Anyone beside the tank must be able to stop this swimming robot by pulling out one piece with wet fingers, at roughly 5 to 10 N. The piece carries a magnet, 10 x 3 mm, that keeps a reed switch inside the box closed.

It stands in an open-topped pocket on the box's wall. Measured from the pocket's foot, the pocket is 22.6 mm wide, 5.1 mm thick and 21.5 mm high. Both its narrow sides are open up to 4.2 mm. Its back, a plate 1.5 mm thick, lies on the box's wall and ends 29 mm up. The magnet's centre belongs 7 mm up, in mid-width, as near the wall as possible. The box's lid rises behind the pocket's mouth, flush with the wall, and a lanyard has to pass there. The key must work whichever face is toward the box, and must not go in upside down. It gets splashed, and the boat may roll over. Five a year.

The catch must hold through a roll and still let go by hand, so the key has its springs built in. It is printed flat in ABS, which puts the layers along the springs.

The blade is 22 x 4.5 mm, with 0.3 mm of play all round. Two slits, 1.4 mm wide and 20 mm long, free a tongue 1.8 mm thick at each edge. Barbs 1.1 mm proud snap into the pocket's side openings, and each tongue bends 0.8 mm on the way. Sloped on both sides, they should let go at about 7 N, which needs a pull test.

The magnet sits 0.4 mm below one face under a skin of epoxy. Turned round, it lies only 0.7 mm further from the switch. The head is 26 mm wide, too wide for the pocket, so the key cannot go in upside down. Above a 3 mm collar it is only 2.5 mm thick, which leaves a lanyard 3.8 mm between its 4.5 mm hole and the lid, or 1.8 mm with the key turned round.

The part in build123d (millimetres):

```python
"""Arming key. Its magnet holds the reed switch closed through the wall, with either face toward it; pulling it out cuts all power.
Drawn lying flat: the pocket's foot is y = 0, +y is up, and the magnet goes in from the upper face, z = KEY_T"""

from build123d import *

LEAD_IN = 0.5
KEY_W = 22
KEY_T = 4.5
KEY_L = 22
KEY_HEAD_W, KEY_HEAD_L, KEY_GRIP_T, KEY_COLLAR, LANYARD_D = 26, 13, 2.5, 3, 4.5  # the head doesn't enter the pocket, so the key can't go in upside down
CATCH_T, CATCH_L, CATCH_SLIT = 1.8, 20, 1.4  # two sprung tongues; 7 N pull the key
BARB, BARB_AT, BARB_LAND, BARB_LEAD = 1.1, 2.5, 0.8, 2  # about 30 degrees on the way in, 45 on the way out
MAGNET_D = 10
MAGNET_SEAT = 3.4
MAGNET_AT = 7

side, upright = KEY_W / 2, (Align.CENTER, Align.MIN)
with BuildPart() as key:
    with BuildSketch():
        RectangleRounded(KEY_W, KEY_L + KEY_COLLAR, LEAD_IN, align=upright)
        Polygon((side, BARB_AT - BARB_LEAD), (side + BARB, BARB_AT), (side + BARB, BARB_AT + BARB_LAND), (side, BARB_AT + BARB_LAND + BARB), align=None)
        with Locations((side - CATCH_T - CATCH_SLIT / 2, 0)):
            SlotOverall(2 * CATCH_L, CATCH_SLIT, rotation=90, mode=Mode.SUBTRACT)
        split(bisect_by=Plane.YZ)
        mirror(about=Plane.YZ)
    extrude(amount=KEY_T)
    with BuildSketch():  # the head is thin, so that a lanyard passes between it and the lid
        with Locations((0, KEY_L)):
            RectangleRounded(KEY_HEAD_W, KEY_HEAD_L, KEY_COLLAR, align=upright)
        with Locations((0, KEY_L + KEY_HEAD_L - LANYARD_D - LEAD_IN)):
            Circle(LANYARD_D / 2, mode=Mode.SUBTRACT)
    extrude(amount=KEY_GRIP_T)
    with Locations((0, MAGNET_AT, KEY_T)):
        Hole(MAGNET_D / 2 + 0.15, MAGNET_SEAT)

result = key.part
```
